An elastic line launches a 6.8 kg aircraft by a ring under its nose. This part takes the ring and leads its pull into a plywood frame. Datum: the front bulkhead's rear face and the battery tray's underside, on the centreline; y forward, z up.

- Pull: 300 N, from straight ahead to 23 degrees ahead of straight down, at y 112, z -26. The ring is of 5 mm wire, and must slip off by itself when the aircraft overtakes it.
- Slots 3.34 mm wide are open to it: bulkhead (y 0 to 3) and rear beam (y 23 to 26), 16.3 mm high about z -17; tray (z 0 to 3), 16.3 mm long about y 64, and again from y 111.9 to the firewall; firewall (y 122 to 128), 6.3 mm high about z 14.
- A front beam crosses at y 43.5 to 46.5; its slot leaves its lowest 14 mm standing.
- The keel lies at z -33.5. The chin's inner face rises forward at 29 degrees, through y 98.5, z -13.5. A slot 4.5 mm wide is open in it from y 95.9 forward.
- Nothing may hang below z -42.5, the belly's line.
- 1,200 a year.

The pull swings from forward to nearly down, so a bracket screwed to one plate would pry it off. I use one upright web that enters every member on offer: a tail through rear beam and bulkhead, a tab in the tray, an ear in the firewall, and a 14 mm lap slot over the front beam. Its lower edge lies on the keel and then follows the chin, so only the claw comes outside.

The claw is a disc of 13.5 mm radius with a 7 mm throat for the 5 mm wire. The throat opens to the rear and 22 degrees downward, so the line's pull seats the ring and slack lets it go. Beside the throat 10 mm of metal remain; as a curved beam it sees about 95 MPa at 300 N, around half the yield of 5052-H32. Its lowest point is z -39.5.

The web is laser-cut from 3.04 mm sheet, which fits the slots, and tumbled so that no burr holds the ring.

The model, in CadQuery:

```python
"""Hook. A web that stands between keel and tray, from the front bulkhead to the firewall; only its claw comes through the chin.
Drawn in the aircraft's coordinates, from the wing's leading edge and underside: the brief's datum lies at y 12, z -78."""

from math import cos, radians, sin, tan
import cadquery as cq


def sind(angle):
    return sin(radians(angle))


def cosd(angle):
    return cos(radians(angle))


def tand(angle):
    return tan(radians(angle))


BOARD = 4.5
FOLD = 2 * BOARD  # outside radius of the nose's folds
PLY = 3
BELLY = -116
FLOOR = BELLY + BOARD
FRONT_BULKHEAD_Y = 12  # its rear face
NOSE_BELLY = BELLY - BOARD
SHOULDER = 69
CHEEK_ANGLE, CHIN_ANGLE = 46, 29
FIREWALL_Y = 134
FIREWALL_BOTTOM = -78
FIREWALL = 2 * PLY
SLOT_PLAY, SEAM = 0.3, 0.4
TOW_HOOK, HOOK_THICK, HOOK_RADIUS, HOOK_THROAT, HOOK_SLOPE = (124, -104), 3.04, 13.5, 7, 22  # 95 MPa in the claw, which stays above the belly's line
HOOK_LAP, HOOK_TAB_Y, HOOK_EAR, HOOK_EAR_Z = 14, 76, (10, 6), -64  # its lap with the front beam, its tab in the tray, its ear in the firewall
REAR_BEAM_Y = 36.5
FRONT_BEAM_Y = 57
BEAM_TAB = 16
DUCT_Z = -95
TRAY_Z = FIREWALL_BOTTOM


def set_back(angle):
    """From a fold's sharp corner to where its radius ends."""
    return FOLD * tand(angle / 2)


def chin_height(y):
    """Of the chin's inner face."""
    return NOSE_BELLY + BOARD / cosd(CHIN_ANGLE) + (y - SHOULDER + set_back(CHEEK_ANGLE) - set_back(CHIN_ANGLE)) * tand(CHIN_ANGLE)


(y, z), rear, ear = TOW_HOOK, REAR_BEAM_Y + PLY / 2, HOOK_EAR_Z + HOOK_EAR[1] / 2
neck, front = y - HOOK_RADIUS, y + HOOK_RADIUS
heel = neck - (chin_height(neck) + SEAM - FLOOR) / tand(CHIN_ANGLE)

throat = (
    cq.Workplane("YZ")
    .center(y - HOOK_RADIUS * cosd(HOOK_SLOPE), z - HOOK_RADIUS * sind(HOOK_SLOPE))
    .slot2D(2 * HOOK_RADIUS + HOOK_THROAT, HOOK_THROAT, HOOK_SLOPE)
    .extrude(HOOK_THICK, both=True)
)
hook = (
    cq.Workplane("YZ")
    .moveTo(rear, TRAY_Z)
    .lineTo(rear, FLOOR)
    .lineTo(heel, FLOOR)
    .lineTo(neck, chin_height(neck) + SEAM)
    .lineTo(neck, z)
    .threePointArc((y, z - HOOK_RADIUS), (front, z))
    .lineTo(front, TRAY_Z)
    .close()
    .extrude(HOOK_THICK / 2, both=True)
    .cut(throat)
)
corners_at_neck = hook.edges("|X").edges(
    cq.selectors.BoxSelector((-1, neck - 1, BELLY), (1, y - HOOK_THROAT, TRAY_Z - 1))
)
hook = corners_at_neck.edges("<Z or >Z").fillet(1.5)  # the claw's tip, and the neck's root

tail = cq.Workplane().box(HOOK_THICK, rear - FRONT_BULKHEAD_Y, BEAM_TAB, centered=(True, False, True)).translate((0, FRONT_BULKHEAD_Y, DUCT_Z))
tray_tab = cq.Workplane().box(HOOK_THICK, BEAM_TAB, PLY).translate((0, HOOK_TAB_Y, TRAY_Z + PLY / 2))
ear_root = cq.Workplane().box(HOOK_THICK, HOOK_EAR[0], ear - TRAY_Z, centered=(True, False, False)).translate((0, FIREWALL_Y - HOOK_EAR[0], TRAY_Z))
ear_tab = cq.Workplane().box(HOOK_THICK, FIREWALL, HOOK_EAR[1], centered=(True, False, False)).translate((0, FIREWALL_Y, ear - HOOK_EAR[1]))
beam_slot = cq.Workplane().box(2 * HOOK_THICK, PLY + SLOT_PLAY, 2 * HOOK_LAP).translate((0, FRONT_BEAM_Y, FLOOR))

result = hook.union(tail).union(tray_tab).union(ear_root).union(ear_tab).cut(beam_slot)
```
